A robot pulls a spray gun's trigger by a wire. This piece joins the wire to the trigger's lever and is taken off each time a painter uses the gun by hand.

- Datum: end face of the lever's printed post, 9.6 mm across. In it sits an M3 threaded insert, 8 mm long and flush with the face.
- The wire is 1.4 mm thick. It ends in an eye, 4.1 mm inside and 6.9 outside, which lies against the post and must turn freely.
- The wire pulls square to the stud's axis, 31 N at most.
- It is run in and out by fingers, with a spanner for the last turn, perhaps weekly. No thread lock.
- Free room beyond the post: 15 mm.
- 30 a year.

The eye of hard spring wire rubs on the neck, and the thread is used every week. The stud is therefore 420 stainless, hardened and then tempered so that the slim thread stays tough.

From the post outward it has an M3 shank that fills the insert's 8 mm, then a neck 4 mm across and 1.8 long. The neck's shoulder seats on the insert and leaves the 1.4 mm wire 0.4 mm of play. A collar 8.4 mm across keeps the eye on and has flats 7 mm apart for the spanner. This must be a thin one, 2.5 mm at most: between the wire and the ball there is only 2.9 mm, too little for an ordinary 7 mm spanner. A 10 mm ball at the end gives the fingers a hold. In all it stands 12 mm off the post.

The weakest section is the thread relief, 2.3 mm across. With its eye out against the collar, the wire pulls 1.1 mm outside the face, and the relief ends 0.8 mm inside it. The bending there is at most 31 × 1.9 = 59 N·mm, or 49 MPa.

The part in build123d (millimetres):

```python
"""Ball stud. Fitted dry with a spanner; unscrewed, it frees the pull wire when the gun leaves the robot."""

import math
from build123d import *

UP = (0, 0, 1)


def tan(degrees):
    return math.tan(math.radians(degrees))


LONG_INSERT_L = 8
BALL_D = 10
NECK_D = 4
NECK_L = 1.8
BALL_SHANK_L = LONG_INSERT_L
BALL_COLLAR_D, BALL_COLLAR_L, BALL_FLATS = 8.4, 2.5, 7  # for a spanner, behind the ball
BALL_MIDDLE = NECK_L + BALL_COLLAR_L + math.sqrt(BALL_D**2 - BALL_COLLAR_D**2) / 2
BALL_SHANK = [(1.2, -BALL_SHANK_L), (1.5, 0.3 - BALL_SHANK_L), (1.5, 0), (NECK_D / 2, 0), (NECK_D / 2, NECK_L), (BALL_COLLAR_D / 2, NECK_L), (BALL_COLLAR_D / 2, NECK_L + BALL_COLLAR_L)]
M3_RELIEF = (1.15, -0.8, 0.8)


def segments(corners, closed=True):
    """An outline as lines and arcs: (start, end, radius), the radius positive for a left turn and 0 for a line."""
    points, count, marks = [Vector(c[0], c[1]) for c in corners], len(corners), []
    for k, corner in enumerate(corners):
        radius = corner[2] if len(corner) > 2 and (closed or 0 < k < count - 1) else 0
        if radius:
            before, after = (points[k] - points[k - 1]).normalized(), (points[(k + 1) % count] - points[k]).normalized()
            reach = radius * tan(before.get_angle(after) / 2)
            marks.append((points[k] - before * reach, points[k] + after * reach, math.copysign(radius, before.cross(after).Z)))
        else:
            marks.append((points[k], points[k], 0))
    out = []
    for k, (start, end, radius) in enumerate(marks):
        out += [(start, end, radius)] + ([(end, marks[(k + 1) % count][0], 0)] if closed or k < count - 1 else [])
    return [((a.X, a.Y), (b.X, b.Y), radius) for a, b, radius in out if (b - a).length > 1e-6]


def sketch(corners, plane=Plane.XY):
    """The face inside an outline."""
    edges = []
    for start, end, radius in segments(corners):
        a, b = Vector(start), Vector(end)
        if radius:
            rise = abs(radius) - math.sqrt(radius**2 - (b - a).length ** 2 / 4)
            edges.append(Edge.make_three_point_arc(a, (a + b) / 2 + (b - a).normalized().cross(Vector(UP)) * math.copysign(rise, radius), b))
        else:
            edges.append(Edge.make_line(a, b))
    face = Face(Wire(edges))
    return plane * (face if face.normal_at().Z > 0 else -face)


def turned(outside, inside=0, mode=Mode.ADD, plane=Plane.XY):
    """Revolves the section between an outer profile and an inner one, or a plain bore of that diameter."""
    inside = inside if isinstance(inside, list) else [(inside / 2, outside[0][1]), (inside / 2, outside[-1][1])]
    corners = [*outside, *(c for c in reversed(inside) if c[:2] != outside[-1][:2])]
    revolve(plane * sketch(corners, Plane.XZ), Axis(plane.origin, plane.z_dir), mode=mode)


def groove(root, start, width):
    turned([(root + 10, start), (root + 10, start + width)], 2 * root, Mode.SUBTRACT)


def block(xs, ys, zs, mode=Mode.ADD):
    with Locations((sum(xs) / 2, sum(ys) / 2, sum(zs) / 2)):
        Box(*(abs(b - a) for a, b in (xs, ys, zs)), mode=mode)


with BuildPart() as p:
    turned(BALL_SHANK)
    block((-20, 20), (-BALL_FLATS / 2, BALL_FLATS / 2), (-20, 20), Mode.INTERSECT)
    groove(*M3_RELIEF)
    with BuildSketch(Plane.XZ):
        with Locations((0, BALL_MIDDLE)):
            Circle(BALL_D / 2)
        with Locations((0, NECK_L + BALL_COLLAR_L)):
            Rectangle(BALL_D, BALL_D, align=(Align.MIN, Align.MIN), mode=Mode.INTERSECT)
    revolve(axis=Axis.Z)

result = p.part
```
